This wall parts a floor scrubber's tanks from its electronics and holds its covers.

Datum: floor midway between the drive wheels; x left, y aft, z up. Holes are x/z.

- Front face at y −43; chassis top z 300, out to x ±353; roof 1,176; cover rails at x ±434.
- Covers: M8 from each side at y −20, z 316, 505, 773, 977. Roof bracket: M6 at ±80/1140.
- Tank behind: M8 at ±250/630, ±6 mm in height; 250 N fore and aft.
- Wheel springs' brackets, welded to the back: x ±340 to ±427, z 300 to 382; the windows stay clear of them.
- Units, M5, nuts out of reach: ±136/838, ±44/838, ±90/712, 174/793, 174/687, 115/971, 165/899, −48/978, −12/892, −320/983, −205/983, −320/887, −278/1090, −192/1090, −406/700, −406/950, 214/700, 214/950.
- Board, M3: −373 and −233 by 720 and 810.
- Isolator: studs 138 and 182/1095; M5 at 114 and 206/1095.
- Passages: 64 mm at 250/1085; 35 mm at −150/1120 and −312/1075; 30 mm at −277/332.
- Hand access to the tanks, low on both sides and higher on the left.
- 300 a year.

With this many holes at exact places, a single laser-cut sheet is the natural answer: every position comes from one cut. I use 3 mm S235, because it welds to the chassis and takes weld nuts.

The side edges fold aft into 38 mm flanges from z 305 to 995. They bring the M8 cover nuts to face the side screws, and they stiffen the sheet. The units' M5 holes are 7 mm, to seat weld nuts from behind, since no spanner reaches there. The board's M3 holes are tapped.

The tank's two screws pass upright slots 12 mm wide and 24 mm tall, so an M8 screw has 8 mm each way in height and the moulding's scatter fits.

Three large windows with 25 mm corners give the hand access. The pillar left between the lower two is 140 mm wide. Three tenons at the foot set the wall in the chassis plate for welding without a fixture. The whole is powder coated.

CAD program (build123d, mm):

```python
"""Bulkhead."""

import math
from build123d import *

SIDE = 440
ROOF_Z = 1176
SIDES = (1, -1)  # left, right
HOOD_Y = -43
COVER_T = 3
SIDE_SCREW_Y, SIDE_SCREW_Z = -20, (316, 505, 773, 977)
STEEL_T = 5
FLOOR_Z = 300  # top of the chassis plate
UNDER_Z = FLOOR_Z - STEEL_T
FRAME_X = SIDE - 3 * COVER_T
CHEEK_X = 348
WHEEL_NOTCH = (CHEEK_X + STEEL_T, 68)
PAD_T = 8
MAST = (50, 30, 5)
MAST_Y = -327
TOWER_Y = -110
GROMMET_HOLE = 35
TOP_GROMMETS = [(-150, 1120), (-312, 1075)]
WALL_Y, WALL_T = HOOD_Y, 3  # the bulkhead's front face
BOW_SCREWS = [(-80, 1140), (80, 1140)]
TENON_L = 20
TENON_H = 4
TENONS = {  # size in plan, places, and the height at which they begin
    "Wheel cheek": ((STEEL_T, TENON_L), [(0, -245), (0, 250)], UNDER_Z),
    "Chassis rail": ((STEEL_T, TENON_L), [(0, 100), (0, 330)], UNDER_Z),
    **dict.fromkeys(["Pivot lug", "Inner pivot lug"], ((PAD_T, TENON_L), [(0, -188)], UNDER_Z)),
    "Castor gusset": ((STEEL_T, TENON_L), [(0, 100)], 0),
    "Cheek gusset": ((TENON_L, STEEL_T), [(-90, 0)], 0),
    "Front rib": ((TENON_L, STEEL_T), [(-200, 0), (200, 0)], 0),
    "Rear rib": ((TENON_L, STEEL_T), [(-80, 0), (50, 0)], 0),
    "Battery stop": ((TENON_L, STEEL_T), [(0, 0)], -TENON_H),
    "Lift tower": ((TENON_L, PAD_T), [(0, TOWER_Y)], FLOOR_Z - TENON_H),
    "Bulkhead": ((TENON_L, WALL_T), [(x, WALL_Y + WALL_T / 2) for x in (-320, 100, 320)], FLOOR_Z - TENON_H),
}
RECOVERY_Z = 1050
RECOVERY_SCREWS, RECOVERY_SLOT = [(-250, 630), (250, 630)], 12  # slots take up the mouldings' scatter
FEED_AT = (-277, 332)
AIR_AT = (250, 45)
DRAINS = [(62, 22), (164, 22)]  # x, y of the drain valve and the drain socket
ELBOW_BEND = 32
PANEL_Y = MAST_Y - MAST[1] / 2 - WALL_T
SPOT_Z = 626
BOX_X = (-392, 200)
BOX_SCREWS = [(x, z) for x in (BOX_X[0] - 14, BOX_X[1] + 14) for z in (700, 950)]
MAIN_SWITCH_AT, MAIN_STUD_X, MAIN_SWITCH_HOLES = (160, 1095), 22, [(-46, 0), (46, 0)]
BOARD_AT = (-303, 765)
BOARD_HOLES = (140, 90)
WALL = Plane.XZ.offset(-WALL_Y)
PANEL = Plane.XZ.offset(-PANEL_Y)
FLOOR = Plane.XY.offset(FLOOR_Z)
UNDER = Plane((0, 0, UNDER_Z), (1, 0, 0), (0, 0, -1))  # its y points ahead
UNITS = {  # seat, place on it, size of the case, screw holes
    "Traction controller": (WALL, (-90, 775), (110, 110, 40), [(-46, 63), (46, 63), (0, -63)]),
    "Brush controller": (WALL, (90, 775), (110, 110, 40), [(-46, 63), (46, 63), (0, -63)]),
    "Fuse block": (WALL, (174, 740), (32, 90, 30), [(0, 53), (0, -53)]),
    "Contactor": (WALL, (140, 935), (70, 56, 45), [(-25, 36), (25, -36)]),
    "Safety controller": (WALL, (-12, 935), (96, 70, 50), [(-36, 43), (0, -43)]),
    "Computer": (WALL, (-235, 935), (190, 80, 50), [(-85, 48), (30, 48), (-85, -48)]),
    "Antenna": (WALL, (-235, 1090), (70, 30, 24), [(-43, 0), (43, 0)]),
    "Blue spot": (PANEL, (0, SPOT_Z), (56, 56, 22), [(38, 0), (-38, 0)]),
    "Water pump": (FLOOR, (FEED_AT[0], -245), (56, 110, 62), [(0, -63), (-36, 30)]),
    "Dosing pump": (FLOOR, (-362, -175), (44, 56, 62), [(0, 36), (0, -36)]),
    "Water valve": (FLOOR, (0, 12), (44, 34, 30), [(0, -25), (0, 25)]),
    "Drain valve": (FLOOR, DRAINS[0], (66, 66, 70), [(0, -41), (41, 0)]),
    "Drain socket": (FLOOR, DRAINS[1], (48, 48, 70), [(0, -32), (32, 0)]),
    "Range sensor": (FLOOR, (0, -448), (70, 28, 22), [(-43, 0), (43, 0)]),
    "Charge relay": (UNDER, (-168, -235), (44, 44, 40), [(-30, 0), (30, 0)]),
    "Cliff sensor": (None, None, (26, 20, 32), [(-21, 0), (21, 0)]),
}
CLEAR = {3: 3.4, 4: 4.5, 5: 5.5, 6: 6.6, 8: 9}
WELD_NUT = {5: (10, 4, 7), 8: (14, 6.5, 10.5)}  # DIN 929: across flats, height, hole for its pilot


def grid(pitches, at=(0, 0)):
    return [(at[0] + i * pitches[0] / 2, at[1] + j * pitches[1] / 2) for i in (-1, 1) for j in (-1, 1)]


def both_sides(half):
    """The corners of a symmetric outline, from those on its +x side."""
    return [*half, *((-x, *rest) for x, *rest in reversed(half) if x)]


def outline(corners):
    """A face through corners (x, y) or (x, y, radius)."""
    turns = []
    for before, corner, after in zip([corners[-1], *corners], corners, [*corners[1:], corners[0]]):
        p, radius = Vector(*corner[:2]), corner[2] if len(corner) > 2 else 0
        a, b = (Vector(*before[:2]) - p).normalized(), (Vector(*after[:2]) - p).normalized()
        half = math.radians(a.get_angle(b)) / 2
        turns.append([p + a * (radius / math.tan(half)), p + (a + b).normalized() * (radius / math.sin(half) - radius), p + b * (radius / math.tan(half))] if radius else [p])
    edges = []
    for turn, following in zip(turns, [*turns[1:], turns[0]]):
        edges += [Edge.make_three_point_arc(*turn)] if len(turn) > 1 else []
        edges.append(Edge.make_line(turn[-1], following[0]))
    face = Face(Wire(edges))
    return face if face.normal_at().Z > 0 else -face


def rectangle(xs, ys, radius=0):
    return outline([(xs[0], ys[0], radius), (xs[1], ys[0], radius), (xs[1], ys[1], radius), (xs[0], ys[1], radius)])


def folded(path, thickness, radius=0):
    """The section of a bent sheet along its middle line; a corner may give its own inside radius."""
    points = [Vector(*p[:2]) for p in path]
    ways = [(b - a).normalized() for a, b in zip(points, points[1:])]
    skins = {1: [], -1: []}
    for corner, p, a, b in zip(path, points, [ways[0], *ways], [*ways, ways[-1]]):
        mitre, turn = Vector(-a.Y - b.Y, a.X + b.X) * (thickness / 2 / (1 + a.dot(b))), a.cross(b).Z
        for side, skin in skins.items():
            q, inside = p + mitre * side, corner[2] if len(corner) > 2 else radius
            skin.append((q.X, q.Y, 0 if abs(turn) < 1e-9 else inside + thickness * (turn * side < 0)))
    return outline(skins[1] + skins[-1][::-1])


def pad(face, plane, start, end, mode=Mode.ADD):
    """Extrudes a face, drawn in a plane, from start to end along the plane's normal."""
    extrude(plane.offset(start) * face, amount=end - start, dir=plane.z_dir, mode=mode)


def holes(plane, points, d, reach=12):
    """Holes through what lies within reach of the plane."""
    with Locations(plane), Locations(*points):
        Cylinder(d / 2, 2 * reach, mode=Mode.SUBTRACT)


def unit_holes(seat):
    return [(at[0] + x, at[1] + y) for on, at, _, pattern in UNITS.values() if on is seat for x, y in pattern]


def tenon_plans(name, play=0):
    (w, l), places, _ = TENONS[name]
    return [rectangle((x - (w + play) / 2, x + (w + play) / 2), (y - (l + play) / 2, y + (l + play) / 2)) for x, y in places]


def tenons(name):
    for plan in tenon_plans(name):
        pad(plan, Plane.XY, TENONS[name][2], TENONS[name][2] + TENON_H)


def main_switch_screws():
    return [(MAIN_SWITCH_AT[0] + x, MAIN_SWITCH_AT[1] + z) for x, z in MAIN_SWITCH_HOLES]


x, y, top = FRAME_X + WALL_T / 2, WALL_Y + WALL_T / 2, SIDE_SCREW_Z[-1] + 18
foot, inner = FLOOR_Z + 5, FRAME_X - 15
with BuildPart() as wall:
    pad(outline(both_sides([(WHEEL_NOTCH[0], FLOOR_Z), (WHEEL_NOTCH[0], foot), (inner, foot), (inner, 1050, 40), (300, 1135, 200), (150, ROOF_Z - 16, 300)])), WALL, -WALL_T, 0)
    pad(folded(both_sides([(x, SIDE_SCREW_Y + 15), (x, y)]), WALL_T, WALL_T), Plane.XY, foot, top)  # flanges for the side screws
    for side in SIDES:
        pad(outline([(side * u, v, 25) for u, v in ((70, 362), (315, 362), (385, 432), (385, 600), (70, 600))]), WALL, -WALL_T, 0, Mode.SUBTRACT)  # service windows
    pad(rectangle((250, 385), (670, 960), 25), WALL, -WALL_T, 0, Mode.SUBTRACT)
    tenons("Bulkhead")
    holes(WALL, [FEED_AT], 30)
    holes(WALL, [(AIR_AT[0], RECOVERY_Z + ELBOW_BEND + 3)], 64)
    holes(WALL, TOP_GROMMETS, GROMMET_HOLE)
    with BuildSketch(WALL):
        with Locations(*RECOVERY_SCREWS):
            SlotCenterToCenter(RECOVERY_SLOT, CLEAR[8] + 3, rotation=90)
        with Locations(MAIN_SWITCH_AT):
            SlotCenterToCenter(2 * MAIN_STUD_X, 28)
    extrude(amount=-WALL_T, mode=Mode.SUBTRACT)
    holes(WALL, main_switch_screws(), CLEAR[5])
    holes(WALL, BOW_SCREWS, CLEAR[6])
    holes(WALL, unit_holes(WALL) + BOX_SCREWS, WELD_NUT[5][2])
    holes(WALL, grid(BOARD_HOLES, BOARD_AT), 3)
    holes(Plane.YZ, [(SIDE_SCREW_Y, z) for z in SIDE_SCREW_Z], WELD_NUT[8][2], reach=SIDE)

result = wall.part
```
